Two of a hovering drone's four rotors turn clockwise, seen from above. This is their propeller, driven directly by the motor. Datum: the motor's seat, on the axis.

- Seat 12 mm across; above it an M6 left-hand stud 12 mm long.
- The thread is in a round brass nut, knurled outside, 9 mm across and 9 mm long, which the propeller must hold.
- A coloured cap closes the hub: 12 mm head, knurled plug 9.1 mm across and 3.1 mm long.
- The neighbouring rotors, of equal size, are 254.6 mm away; keep 10 mm between discs.
- Thrust 3.2 N hovering, 8 N at 8,500 rpm; torque to 0.13 N m.
- Changed on site by hand, and often broken: it must be cheap.
- Rain, grit, -20 to 50 °C. 4,000 a year, plus spares.

Cheap and replaceable means a moulded blade. Glass-filled nylon is stiff enough, and one shot also locks the brass nut in place.

Two blades reach 240 mm across, which leaves 14.6 mm to the next disc. The chord is widest about 33 mm out and tapers to the tip, while the pitch flattens outward. Both edges keep a 0.85 mm land, so the mould fills and the edges survive grit.

At 8 N each blade carries 4 N at about 84 mm. At the slim section 12.5 mm out, 16 x 3 mm, that is 286 N mm. Taking half a rectangle's modulus, 12 mm³, gives 24 MPa. Centrifugal pull, about 190 N over 35 mm², adds some 5 MPa.

The nut starts 2.5 mm above the seat, so nearly all its thread is used. The left-hand thread tightens under clockwise drive. The cap's seat is 9.0 mm across, for a press fit, and the plug ends 0.6 mm above the stud.

The part in CadQuery (millimetres):

```python
"""Propeller CW."""

import math
import cadquery as cq

DRAFT = 1
STUD_D = 6
HUB_R, HUB_WAIST, HUB_DOME, HUB_H, HUB_FLOOR = 8.3, 7, 10, 15.3, 2.5
NUT_D, NUT_L, NUT_CHAMFER = 9, 9, 0.4
HUB_SEAT = 9
GATE_ROOM = 0.4
HUB_CAP_D = 12
HUB_CAP_PLUG = 3.1
BLADE = [(5.5, 4.6, 8.6, -5.2, 5.7, 7), (8, 5, 8.6, -6.8, 5.4, 5.6), (10, 5.4, 8.7, -8.2, 5.1, 3.8), (12.5, 5.9, 8.8, -9.9, 4.6, 3),
         (15, 6.5, 9, -11.6, 4, 2.8), (22, 8.3, 9.8, -16.4, 1.4, 2.4),
         (28, 9.5, 10.3, -19.2, -0.4, 2.2), (33, 9.9, 10.4, -20, -0.8, 2.1), (40, 9.8, 10.4, -19.4, -0.1, 2), (55, 9, 10.4, -16.1, 2.3, 1.8),
         (75, 7.8, 10.4, -12.4, 4.7, 1.6), (95, 6.5, 10.4, -9, 6.6, 1.3), (110, 5.6, 10.4, -6.7, 7.8, 1.15), (116, 5.2, 10.4, -5.6, 8.3, 1.1),
         (118.7, 4.4, 10.3, -4.3, 8.6, 1.05), (120, 2.6, 10, -2.4, 9, 1)]
CAMBER, CAMBER_FROM, BLADE_EDGE = 0.07, 22, 0.85  # share of the chord, in full from that radius; land at both edges


def lean(rise, degrees):
    return rise * math.tan(math.radians(degrees))


def camber_line(row, hand, lift=0.0, swell=0.0):
    """Points across a blade from its leading edge: the middle of the section, or lifted to one of its faces."""
    r, y0, z0, y1, z1, thick = row
    crown = CAMBER * math.hypot(y1 - y0, z1 - z0) * min(1, (r / CAMBER_FROM) ** 2)
    shape = ((0, 0), (0.08, 0.6), (0.3, 1), (0.55, 0.85), (0.8, 0.45), (1, 0))  # share of the chord, of the thickness
    return [(hand * (y0 + (y1 - y0) * s), z0 + (z1 - z0) * s + 4 * crown * s * (1 - s) + lift + swell * t * (thick - BLADE_EDGE) / 2) for s, t in shape]


def blade_section(row, hand):
    back, face = (camber_line(row, hand, s * BLADE_EDGE / 2, s) for s in (1, -1))
    parameters = [0, 0.12, 0.33, 0.56, 0.8, 1]
    return (
        cq.Workplane("YZ", origin=(row[0], 0, 0))
        .spline(back, parameters=parameters)
        .lineTo(*face[-1])
        .spline(face[::-1], parameters=[1 - p for p in reversed(parameters)])
        .close()
        .val()
    )


def propeller(hand):
    blade = cq.Workplane(obj=cq.Solid.makeLoft([blade_section(row, hand) for row in BLADE]))
    hub = (
        cq.Workplane("XZ")
        .lineTo(HUB_R - lean(HUB_WAIST, 1.5), 0)
        .lineTo(HUB_R, HUB_WAIST)
        .lineTo(HUB_R - lean(HUB_DOME - HUB_WAIST, 1.5), HUB_DOME)
        .tangentArcPoint((HUB_CAP_D / 2, HUB_H), relative=False)
        .lineTo(0, HUB_H)
        .close()
        .revolve(360, (0, 0, 0), (0, 1, 0))
    )

    stud_r = (STUD_D + 0.3) / 2
    nut_top = HUB_FLOOR + NUT_L
    seat = HUB_H + GATE_ROOM - HUB_CAP_PLUG
    bore = (
        cq.Workplane("XZ")
        .polyline([
            (0, 0),
            (stud_r + lean(HUB_FLOOR, DRAFT), 0),
            (stud_r, HUB_FLOOR),
            (NUT_D / 2 - NUT_CHAMFER, HUB_FLOOR),  # the nut is moulded in
            (NUT_D / 2, HUB_FLOOR + NUT_CHAMFER),
            (NUT_D / 2, nut_top - NUT_CHAMFER),
            (NUT_D / 2 - NUT_CHAMFER, nut_top),
            (stud_r, nut_top),
            (stud_r + lean(seat - nut_top, DRAFT), seat),
            (HUB_SEAT / 2, seat),
            (HUB_SEAT / 2, HUB_H),
            (0, HUB_H),
        ])
        .close()
        .revolve(360, (0, 0, 0), (0, 1, 0))
    )
    return hub.union(blade).union(blade.rotate((0, 0, 0), (0, 0, 1), 180)).cut(bore)


result = propeller(-1)
```
